- Post between the turntable and the elbow of an animatronic arm; it lets the elbow's height be set.
- Zero is the turntable's face.
- Below, a steel angle offers an upright leg, 32 wide, with 5.5 holes at 15 and 34. Its flat begins at 9.
- Above, a second angle of the same width has two holes, 21 and 33 under its top face. That face normally stands at 130, and must be able to go at least 4 higher and 8 lower. The forearm swings over it, so the post may not stand above it.
- All bolts are M5, with washers 10 across at the upper angle.
- Someone leaning on the elbow, at 165, pushes with 50 N square to the legs' faces.
- It stands in view. One a year.

Both angles offer flat legs 32 wide, so flat bar of that width does the job. I saw it from 32 x 6 bar in 6061-T6, 116 long, and mill the slot and holes in a vise.

Its foot sits at 5 and its top at 121, under the upper angle's face. Two 5.5 holes match the lower angle. Above them a slot, 6.5 wide and 69 long, takes both upper bolts. From the normal place they can rise by about 5 and drop by 9, where the post's top comes level with the angle's face. The slot itself runs on further down. One slot guides both bolts, and the washers bridge it. It doesn't hold the angle quite straight: the bolts are 12 apart, and 1.5 of play in the slot and 0.5 in the angle's holes let it lean by about 9 degrees. Post and angle are both 32 wide, so set their edges flush before tightening.

The weakest section is at the upper foot hole. The load's lever there is 165 - 34 = 131, and 50 x 131 over (32 - 5.5) x 6² / 6 = 159 mm³ gives 41 MPa. The slotted part sees 38. The alloy yields at about 240, so 6 mm is ample.

CAD program (CadQuery, mm):

```python
"""Upright. Lies along y with its back on z = 0; the slot sets the elbow's height.

Its foot is on y = 0, which is 5 above the turntable's face. UPRIGHT_SLOT counts from the foot, FOOT_BOLTS from the turntable.
"""

import cadquery as cq

M5_CLEAR = 5.5
UPRIGHT = (32, 6, 116)
UPRIGHT_FOOT = 5
UPRIGHT_SLOT = (43, 112, 6.5)
FOOT_BOLTS = (15, 34)

wide, thick, length = UPRIGHT
low, high, slot = UPRIGHT_SLOT
upright = (
    cq.Workplane("XY")
    .box(wide, length, thick, centered=(True, False, False))
    .cut(
        cq.Workplane("XY")
        .center(0, (low + high) / 2)
        .slot2D(high - low, slot, 90)
        .extrude(thick)
    )
    .cut(
        cq.Workplane("XY")
        .pushPoints([(0, z - UPRIGHT_FOOT) for z in FOOT_BOLTS])
        .circle(M5_CLEAR / 2)
        .extrude(thick)
    )
)

result = upright
```
